Each driven wheel of a toy car-sized vehicle has its own short axle; two are needed per toy, 200,000 a year. Measured outward from the middle plane, it runs in plain 2.12 mm plastic bores from 0.45 to 3.25 mm and from 10.05 to 12.6 mm. A plastic gear with a 1.98 mm bore grips it from 5.85 to 9.9 mm, and a wheel with the same bore from 13 to 17 mm. It must stay on its own side of the 0.45 mm mark, since the other axle lies beyond. It turns at 400 rpm, carries up to 36 mN m when the motor stalls, and takes 25 N at the wheel's middle when a child leans on the toy.

Two plain bores of 2.12 mm and two tight ones of 1.98 mm call for a straight 2.0 mm shaft without shoulders. I cut it 16.45 mm long, so that it starts 0.1 mm clear of the inner limit and ends flush with the wheel.

The worst section is at the outer bearing's face, 2.4 mm from the wheel's middle: 25 x 2.4 = 60 N mm, or 76 MPa. The stall torque adds 23 MPa of shear. Plain low-carbon steel bears both, so hardening isn't needed.

At this volume it is cropped from wire and pointed in a header, with no turning. The 0.3 mm chamfers at both ends lead it into gear and wheel. Knurls rolled afterwards under gear and wheel stand 0.05 mm proud. They bite into the plastic, yet at 2.1 mm across still pass through the bearing.

The part in CadQuery (millimetres):

```python
"""Half axle. It lies along z: its inner end is at z = 0, which is 0.55 mm out from the middle plane, and +z points outward to the wheel."""

import cadquery as cq

WHEEL_WIDE = 4.0
TRACK = 30.0
AXLE_D = 2.0
AXLE_X = 0.55
AXLE_CHAMFER = 0.3

AXLE_LONG = TRACK / 2 + WHEEL_WIDE / 2 - AXLE_X

# drawn plain: the knurls under gear and wheel are rolled on afterwards, 0.05 proud, and still pass the bearing
axle = (
    cq.Workplane("XY")
    .circle(AXLE_D / 2)
    .extrude(AXLE_LONG)
    .faces("<Z or >Z")
    .edges()
    .chamfer(AXLE_CHAMFER)
)

result = axle
```
